A wearable elbow drive has a gearhead that lies only 3 mm deep in a casing base. The part that stands out needs a removable guard.

Datum: z from the base's flat joint face, x from the gearhead's centreline, y from the seam with the neighbouring gear cover.

- Gearhead: 32 mm diameter, axis at z = 13. It starts at y = 10 and leaves through the casing's end at y = 40.
- A metal block 27 mm wide fills y = 1 to 10, up to z = 26.5.
- The base is 64 mm wide, with 3.4 mm holes over M3 nuts at x = ±28, y = 11 and 31.
- A flat lead of three 0.8 mm cores comes over from the gear cover at z = 32 and leaves at the far end.
- Height limit: z = 40.
- It keeps fingers out, carries no drive load and must not touch the gearhead.
- Five a year, indoors.

This is a guard with no load, needed five times a year, so I print it in ABS. It stands on its end wall while printing. The arch then rises as a constant section, needs no support under its crown, and has its layers running round the arch. The four screw grooves lie on their sides in this position and need support under their upper walls. So do the two thickened walls nearer the seam, which start in mid-air and reach 7 mm in from the legs.

The shell is 64 mm wide with 2.5 mm walls. An elliptic crown over upright legs clears the gearhead with little height. The end wall has a saddle 32.8 mm wide, which leaves 0.4 mm round the gearhead's upper half, except at the lead's channel. Below the axis its sides run straight down, so that the cap can be lowered into place. That leaves a wedge on each side, 7 mm wide at the joint face, which lets a 4 mm rod through but no finger. A 0.3 mm gap at the seam keeps the cap from pushing on the gear cover.

The screws sit near the outer walls, where a full-height hole would break through the curved flank. I open each into a 7.4 mm groove, so the head goes in from above and seats on 3 mm of plastic. Thickened walls surround the grooves.

The lead runs in an 8 mm wide channel under a ridge on the crown, just above the gearhead.

The part in OpenSCAD (millimetres):

```openscad
// Gearhead cap. The origin is on the elbow's axis: the base's joint face lies at z = 20, and the seam at y = 34.

$fn = 96;
eps = 0.01;

M3_CLEAR = 3.4;
MOTOR_AXIS = 33;
GEARHEAD_D = 32;
CASE_R = 32;
CASE_WALL = 2.5;
CASE_SEAM = 34;
CASE_END = 74;
CAP_SPLIT = 20;
SEAM_GAP = 0.3;
CAP_CROWN = 52;
CAP_SEAT = 23;
CAP_GROOVE_D = 7.4;
CAP_RIDGE_W = 16;
CRADLE_D = GEARHEAD_D + 0.8;  // the casing only guards the gears, and stays clear of the gearhead
CAP_SCREWS = [for (x = [-28, 28], y = [45, 65]) [x, y]];
RIDGE_TOP = 55.5;

length = CASE_END - CASE_SEAM - SEAM_GAP;

// Extrudes a section, with x across and z up, from that y toward the seam.
module across_y(y, length) {
    translate([0, y, 0])
        rotate([90, 0, 0])
            linear_extrude(length)
                children();
}

// The cap's section: upright legs under an elliptic crown.
module arch(half_width, crown, bottom = CAP_SPLIT) {
    translate([0, MOTOR_AXIS]) {
        intersection() {
            scale([1, (crown - MOTOR_AXIS) / half_width])
                circle(half_width, $fn = 192);
            translate([-half_width, 0])
                square([2 * half_width, crown]);
        }
        translate([-half_width, bottom - MOTOR_AXIS])
            square([2 * half_width, MOTOR_AXIS - bottom]);
    }
}

// A rounded rectangle that hangs from the height top.
module rounded_below(top, width, height, r) {
    translate([0, top - height / 2])
        offset(r)
            square([width - 2 * r, height - 2 * r], center = true);
}

module shell() {
    difference() {
        union() {
            across_y(CASE_END, length)
                arch(CASE_R, CAP_CROWN);
            across_y(CASE_END, length)
                rounded_below(RIDGE_TOP, CAP_RIDGE_W, 10, 3.5);
        }
        across_y(CASE_END - CASE_WALL, length)
            arch(CASE_R - CASE_WALL, CAP_CROWN - CASE_WALL, CAP_SPLIT - 1);
    }
}

// Walls round the four screw grooves
module columns() {
    width = CAP_GROOVE_D + 4;
    intersection() {
        translate([0, 0, CAP_SPLIT])
            linear_extrude(CAP_CROWN)
                for (p = CAP_SCREWS)
                    translate(p) {
                        circle(d = width);
                        if (p[1] > CASE_END - 10)
                            translate([-width / 2, 0])
                                square([width, 10]);
                    }
        across_y(CASE_END, length)
            arch(CASE_R - 1, CAP_CROWN - 1);
    }
}

module screw_grooves() {
    for (p = CAP_SCREWS)
        translate(p) {
            cylinder(d = M3_CLEAR, h = CAP_SEAT + eps);
            translate([0, 0, CAP_SEAT])
                linear_extrude(CAP_CROWN)
                    hull() {
                        circle(d = CAP_GROOVE_D);
                        translate([6 * sign(p[0]), 0])
                            circle(d = CAP_GROOVE_D);
                    }
        }
}

difference() {
    union() {
        shell();
        columns();
    }
    screw_grooves();

    // The end wall's saddle over the gearhead, and the tunnel for the flat lead
    across_y(CASE_END + 1, length + 2) {
        translate([0, MOTOR_AXIS]) {
            circle(d = CRADLE_D);
            translate([-CRADLE_D / 2, -GEARHEAD_D])
                square([CRADLE_D, GEARHEAD_D]);
        }
        rounded_below(RIDGE_TOP - 2, 8, 8, 2);
    }

    // notch in the ridge, in which the lead shows
    translate([0, CASE_SEAM + SEAM_GAP, RIDGE_TOP])
        cube([7, 4, 6], center = true);
}
```
